A small round accent closes a well on top of the quadcopter's nose. It is decoration only, but it must stay on in crashes and can't be left for a fingernail to lift.

The well is 4.8 in diameter and 0.7 deep, with a flat floor. A 1.1 hole runs through the middle of that floor, which is 1.0 thick. A circuit board lies 2.2 below the floor's upper face and must not be touched. The disc's colour matches the other glossy trim and changes by season. We need 200,000 a year.

Glossy ABS matches the trim and bonds to an ABS shell with solvent. The piece is moulded with its parting line at the disc's underside, so no line crosses the visible face.

The disc is 4.2 across, which leaves an even 0.3 shadow gap in the well. At 1.0 thick it stands only 0.3 above the rim, and a 0.2 radius on the top edge gives a nail little to catch.

A 1.05 peg centres it in the 1.1 hole and adds area for the solvent. The peg is 1.4 long: it passes right through the 1.0 floor and still ends 0.8 above the circuit board. Its tip is chamfered 0.2 to find the hole.

The part in CadQuery (millimetres):

```python
"""Nose disc. It stands on z = 0, with its peg below."""

import cadquery as cq

WALL = 1
ROOF = 1.4
GAP = 0.1
DISC_D = 4.2
PEG_PLAY = 0.05
PILOT_D = 1.1

result = (
    cq.Workplane("XY")
    .circle(DISC_D / 2)
    .extrude(WALL)
    .faces(">Z")
    .edges()
    .fillet(2 * GAP)
    .union(cq.Workplane("XY").circle((PILOT_D - PEG_PLAY) / 2).extrude(-ROOF))
    .faces("<Z")
    .edges()
    .chamfer(2 * GAP)
)
```
